This gear turns the front axle of a small solar car.
- It sits fast on a knurled steel shaft of 2.0 mm.
- Along the shaft it has 4.4 mm of room, between a fixed rib (the datum) and the end of a sleeve that turns with the shaft.
- Its driver is a PA6 pinion on a parallel axis 11 mm away: 8 teeth, module 0.5, 20°, profile shift +0.4, tip diameter 5.2 mm, teeth from 0.5 to 4.7 mm from the rib. Reduction 4.5:1.
- On the driver's axis a 15.6 mm wheel begins 4.7 mm from the rib.
- The casing's floor lies 12.2 mm from the shaft's axis.
- It runs at 89 rpm and must hold 9 mN m when the car is stalled.
- 50,000 a year.

A reduction of 4.5 from 8 teeth makes 36. Their shift of -0.4 balances the pinion's, so the axes stay at the standard 11 mm. The tip circle is 18.6 mm and clears the floor by almost 3 mm.

Stalled, a tooth carries 9 mN m / 9 mm = 1 N, so a face of 1.5 mm is plenty. The grip on the shaft decides more. A 6 mm hub adds 2 mm to the bore, which leaves 2.9 mm of press length between the two 0.3 mm lead-ins, at 0.03 mm interference on the knurl. That stretches the bore by 1.5%, which acetal bears. Acetal also runs well against the PA6 pinion.

The teeth, hub and bore are moulded in one half of the tool, so they are concentric. The gate sits in a well 0.4 mm deep in the wheel's back, where its stub can't stand proud towards the sleeve.

The model, in build123d:

```python
"""Output gear. z = 0 is the end of its hub, 0.6 mm from the rib; z points toward the sleeve."""

from math import acos, cos, pi, radians, sin, tan
from build123d import *

LEAD = 0.3  # length of the lead-in at each end of the bore
MODULE = 0.5
OUTPUT_TEETH = 36
SHIFT = 0.4
BACKLASH = 0.1
SHAFT_D = 2
SHAFT_GRIP = 0.03
GEAR_W = 1.5
GATE_WELL_D, GATE_WELL_H, GATE_R = 2.2, 0.4, 3.4  # the output gear's gate lies sunk in a well
OUTPUT_HUB_D = 6
OUTPUT_HUB_L = 2
LOW = (Align.CENTER, Align.CENTER, Align.MIN)
HIGH = (Align.CENTER, Align.CENTER, Align.MAX)


def turned(*outline):
    """A body of revolution about z from (radius, z) corners."""
    with BuildPart() as body:
        with BuildSketch(Plane.XZ):
            Polygon(*outline, align=None)
        revolve(axis=Axis.Z)
    return body.part


def teeth(module, count, shift=0, tip_d=None, blend=0):
    """A 20 degree involute outline with a tooth on +x."""
    pressure, pitch_r = radians(20), module * count / 2
    base_r, root_r = pitch_r * cos(pressure), pitch_r - module * (1.25 - shift)
    tip_r = tip_d / 2 if tip_d else pitch_r + module * (1 + shift)
    thickness = module * (pi / 2 + 2 * shift * tan(pressure) - BACKLASH)
    start_r = max(base_r, root_r)

    def flank(r):
        roll = acos(min(base_r / r, 1))
        angle = thickness / (2 * pitch_r) + tan(pressure) - pressure - tan(roll) + roll
        return r * cos(angle), r * sin(angle)

    with BuildSketch() as tooth:
        with BuildLine():
            side = ThreePointArc(*[flank(r) for r in (start_r, (start_r + tip_r) / 2, tip_r)])
            Line((0, 0), side @ 0)
            mirror(about=Plane.XZ)
            Line(side @ 1, ((side @ 1).X, -(side @ 1).Y))
        make_face()
    with BuildSketch() as outline:
        with PolarLocations(0, count):
            add(tooth.sketch)
        Circle(root_r)
        if blend:
            fillet(outline.vertices().sort_by_distance((0, 0, 0))[: 2 * count], blend)
    return outline.sketch


def shaft_bore(diameter, length):
    """A bore from z = 0 to length, with a lead-in at both ends."""
    r, lead = diameter / 2, LEAD / 2
    return turned((0, 0), (r + lead, 0), (r, LEAD), (r, length - LEAD), (r + lead, length), (0, length))


with BuildPart() as gear:
    Cone(OUTPUT_HUB_D / 2 - 0.05, OUTPUT_HUB_D / 2, OUTPUT_HUB_L, align=LOW)
    with BuildSketch(Plane.XY.offset(OUTPUT_HUB_L)):
        add(teeth(MODULE, OUTPUT_TEETH, -SHIFT), rotation=180 / OUTPUT_TEETH)
    extrude(amount=GEAR_W)
    with Locations((GATE_R, 0, OUTPUT_HUB_L + GEAR_W)):
        Cone(GATE_WELL_D / 2 - 0.1, GATE_WELL_D / 2, GATE_WELL_H, align=HIGH, mode=Mode.SUBTRACT)
    add(shaft_bore(SHAFT_D - SHAFT_GRIP, OUTPUT_HUB_L + GEAR_W), mode=Mode.SUBTRACT)

result = gear.part
```
